A lidar looks forward and back through an opening in the foot of a robot's column, and this part lines that opening, hides the metal legs beside it and frames a depth camera above. Take the point midway between the column's front corners at its foot as datum, with heights along the column and depths square to it; the front face is crowned, and its middle lies 3 mm ahead of the datum. A metal spine has a 136 mm wide opening up to 70 mm; its web's front face lies 28 mm behind, with screw holes 50 mm to each side at height 88. The front cover is open 132 mm wide up to 81 mm, the rear cover equally wide up to 67.3 mm, and a deck 125 mm wide stands between the opening's sides, whose base shell flares forward and back. The camera's nose, 51 x 7 mm, sits at height 74. It carries no load; 2,000 a year.

This is a trim piece with a deep arch, so it is moulded in black ABS with a 2 mm wall.

The arch is about 132 mm wide outside at the front and 130 mm where it passes the spine, which leaves 2.8 mm to the spine on each side, and stays 65 mm high inside. It opens toward the front by half a degree so that it leaves the mould. Its feet spread 44 mm forward and 52 mm back to follow the base shell's flare, and so cover the cut edges there.

The front cover opens higher than the arch. A lintel fills that band, 1.4 mm behind the column's front datum, and has a 52 x 8 mm window that clears the camera's nose by 0.5 mm all round.

Two bosses run back from the lintel to the spine's web and take screws from behind, so none shows. They are 25 mm long; the first 14 mm of each hole is wider, which makes the mould's core pin stiffer.

The model, in build123d:

```python
"""Window liner. The origin is the brief's datum; x points to the robot's left, y up the column and z forward, so UP means forward here."""

import math
from build123d import *

UP = Vector(0, 0, 1)
SIDES = (1, -1)  # left, right
SEAM = 0.3  # the gap between two covers
DECK_HALF = 66
COLUMN_LENGTH = 354
COLUMN_HALF_FOOT, COLUMN_HALF_TOP = 93, 99.5
COLUMN_DEPTH, COLUMN_EDGE_R = 35, 4.5
COLUMN_CROWN_FRONT, COLUMN_CROWN_REAR = 3, 6
TUNNEL_TOP, TUNNEL_R = 65, 13  # the arch's inside: height and corner radius
ALU_T = 3
PILOT, BOSS_D = 2.3, 6.4  # for 2.9 mm thread-forming screws
BOSS_MOUTH = 1.1  # long bosses are so much wider than their pilots at the mouth
LINER_STEP = 14
SPINE_HALF = 88
SPINE_BACK = -31
LINER_T, LINER_FRONT, LINER_REAR, LINER_FOOT = 2, 44, -52, -53
LINER_RECESS = 0.8  # the top of its arch follows the rear cover's crown, so far inside it
LINTEL_Z, LINTEL_TOP, LINER_POSTS = -1.4, 100, [(-50, 88), (50, 88)]
FLOOR_CAMERA_Y = 74
FLOOR_CAMERA_WINDOW = (52, 8)


def mix(a, b, u):
    return a + (b - a) * u


def rounded_outline(corners, plane=Plane.XY):
    """A face from corners (u, v) or (u, v, radius)."""
    p, runs = [Vector(c[0], c[1]) for c in corners], []
    for k, corner in enumerate(corners):
        a, b = (p[k - 1] - p[k]).normalized(), (p[(k + 1) % len(p)] - p[k]).normalized()
        r, half = corner[2] if len(corner) > 2 else 0, math.radians(a.get_angle(b)) / 2
        runs.append([p[k] + a * (r / math.tan(half)), p[k] + (a + b).normalized() * (r / math.sin(half) - r), p[k] + b * (r / math.tan(half))] if r else [p[k]])
    edges = []
    for run, following in zip(runs, runs[1:] + runs[:1]):
        edges += [Edge.make_three_point_arc(*run)] if len(run) == 3 else []
        edges += [Edge.make_line(run[-1], following[0])] if (run[-1] - following[0]).length > 1e-6 else []
    return plane * Face(Wire(edges))


def both_sides(half):
    """An outline's corners from those of its left half."""
    return [*half, *((-c[0], *c[1:]) for c in half[::-1] if c[0])]


def tapered(first, last, start, end, plane=Plane.XY):
    return Solid.make_loft([rounded_outline(c, plane.offset(h)).outer_wire() for c, h in ((first, start), (last, end))], ruled=True)


def pin(d, at, way, length, draft=0.0):
    """A cylinder from a point along a way; with draft it widens as it goes."""
    plane = Plane(at, z_dir=way)
    return Solid.make_cone(d / 2, d / 2 + length * math.tan(math.radians(draft)), length, plane) if draft else Solid.make_cylinder(d / 2, length, plane)


def cut(*shapes):
    add(list(shapes), clean=False, mode=Mode.SUBTRACT)


def keep(shape):
    add(shape, clean=False, mode=Mode.INTERSECT)


def column_section(y, w, side):
    """Half the column's section, in front of (1) or behind (-1) its seam, w inside the outside."""
    a, mid, r = mix(COLUMN_HALF_FOOT, COLUMN_HALF_TOP, y / COLUMN_LENGTH) - w, -COLUMN_DEPTH / 2, COLUMN_EDGE_R - w * 0.9
    crown, deep = (COLUMN_CROWN_FRONT if side > 0 else COLUMN_CROWN_REAR), COLUMN_DEPTH / 2 - w
    at = lambda x, h: Vector(x, y, mid + side * h)
    sag = crown * ((a - 0.4 - r) / a) ** 2
    edges = [Edge.make_three_point_arc(at(a - 0.4 - r, deep + crown - sag), at(0, deep + crown), at(0.4 + r - a, deep + crown - sag)),
             Edge.make_line(at(a, -bool(w)), at(-a, -bool(w)))]
    for k in SIDES:
        edges += [Edge.make_line(at(k * a, -bool(w)), at(k * (a - 0.35), deep - r)),
                  Edge.make_bezier(at(k * (a - 0.35), deep - r), at(k * (a - 0.4), deep), at(k * (a - 0.4 - r), deep + crown - sag))]
    return Wire(edges)


def column_body(side, w=0.0):
    ends = (-5, COLUMN_LENGTH + 5) if w else (SEAM / 2, COLUMN_LENGTH)
    return Solid.make_loft([column_section(y, w, side) for y in ends], ruled=True)


def arch(half, top, r, foot=-70):
    return both_sides([(half, foot), (half, top, r)])


def screw_boss(at, way, length, d=BOSS_D, pilot=PILOT, draft=0.7, step=0):
    """A cored boss for a thread-forming screw, from its tip toward its root. A long one has a stepped hole, so that its core pin is stiff."""
    boss = pin(d, at, way, length, draft) - pin(pilot, Vector(at) + way * step, way, length - step, -0.5)
    return boss - pin(pilot + BOSS_MOUTH, at, way, step, -0.5) if step else boss


def screw_bosses(spots, z, way, length, d=BOSS_D, pilot=PILOT, step=0):
    return [screw_boss((x, y, z), way, length, d, pilot, step=step) for x, y in spots]


def tunnel(w):
    """The liner's arch, w inside its outside; it opens toward the front by half a degree."""
    taper = lambda z: 0.009 * (LINER_FRONT - z)
    size = lambda z: (DECK_HALF - 0.2 - w - taper(z), TUNNEL_TOP + LINER_T - w + 0.009 * z, TUNNEL_R + LINER_T - w, LINER_FOOT + 1.2 * taper(z) - 60 * bool(w))
    ends = (LINER_REAR - 60, LINER_FRONT + 60)
    return tapered(*(arch(*size(z)) for z in ends), *ends)


def leg_edge(side):
    """The front (1) or rear (-1) edge of the column's leg and of the flare under it, as (y, z) in the column's frame."""
    if side > 0:
        return [(-37.4, LINER_FRONT), (-37, 16, 28), (-3, 1, 30), (130, 1)]
    return [(-52.5, LINER_REAR), (-39, -40, 22), (-12, -37.6), (130, -37.6)]


side_view = rounded_outline([(LINER_FOOT - 5, LINER_FRONT), *leg_edge(1), *leg_edge(-1)[::-1], (LINER_FOOT - 5, LINER_REAR)], Plane.YZ)
web, lintel = SPINE_BACK + ALU_T, LINTEL_Z - LINER_T
with BuildPart() as part:
    add(tunnel(0))
    keep(extrude(side_view, amount=SPINE_HALF, both=True, mode=Mode.PRIVATE).fuse(column_body(-1, LINER_RECESS)))
    with BuildSketch(Plane.XY.offset(lintel)):  # the lintel, with the floor camera's window
        add(rounded_outline(both_sides([(DECK_HALF + 2, TUNNEL_TOP - 17, 1), (DECK_HALF + 2, LINTEL_TOP, 5)])))
        with Locations((0, FLOOR_CAMERA_Y)):
            RectangleRounded(*FLOOR_CAMERA_WINDOW, 3.5, mode=Mode.SUBTRACT)
    extrude(amount=LINER_T)
    add(screw_bosses(LINER_POSTS, web, UP, lintel - web + 0.5, step=LINER_STEP))
    cut(tunnel(LINER_T))

result = part.part
```
